- Closes the open end of a drone's landing skid, and keeps the rubber sleeve beside it from creeping off.
- Skid tube: 12 mm outside, 9 mm bore, cut square.
- The sleeve is 21 mm outside and ends flush with the tube. It must remain the part that touches the ground.
- The end drags through grass and stubble and must not snag.
- May lengthen the skid by no more than 6 mm.
- Small knocks only; sun, dust, dry weather.
- 80 a year, too few to pay for a mould.

A mushroom shape does both jobs: a stem in the tube and a head over the sleeve's end. It is printed in PA12, which is tough enough for knocks and needs no tooling.

The head is 20 mm across. That covers most of the sleeve's end face and stays 0.5 mm inside its outer surface, so the cap does not carry the craft. It is 4 mm thick, and its outer edge is rounded by 3 mm to slide through stubble.

The stem is 8.5 mm in a 9 mm bore, which leaves a quarter of a millimetre all round for adhesive, and 10 mm long for bonding area. Its tip is chamfered by 0.8 mm, so that it enters easily and does not scrape the adhesive off.

The model, in OpenSCAD:

```openscad
// Skid cap.

$fn = 96;

SKID_D = 12;
SKID_WALL = 1.5;
FOOT_D = 21;
CAP_T = 4;
CAP_SPIGOT_L = 10;
CAP_PLAY = 0.5;

spigot = (SKID_D - 2 * SKID_WALL - CAP_PLAY) / 2;
chamfer = 0.8;
cap_r = FOOT_D / 2 - 0.5;
fillet_r = CAP_T - 1;

// Points of an arc about c, from angle a0 to a1.
function arc(c, r, a0, a1, n = 24) =
    [for (i = [0:n]) let (a = a0 + (a1 - a0) * i / n) c + r * [cos(a), sin(a)]];

module cap() {
    rotate_extrude()
        polygon(concat(
            [
                [0, -CAP_SPIGOT_L],
                [spigot - chamfer, -CAP_SPIGOT_L],
                [spigot, chamfer - CAP_SPIGOT_L],
                [spigot, 0],
                [cap_r, 0]
            ],
            arc([cap_r - fillet_r, CAP_T - fillet_r], fillet_r, 0, 90),
            [[0, CAP_T]]
        ));
}

cap();
```
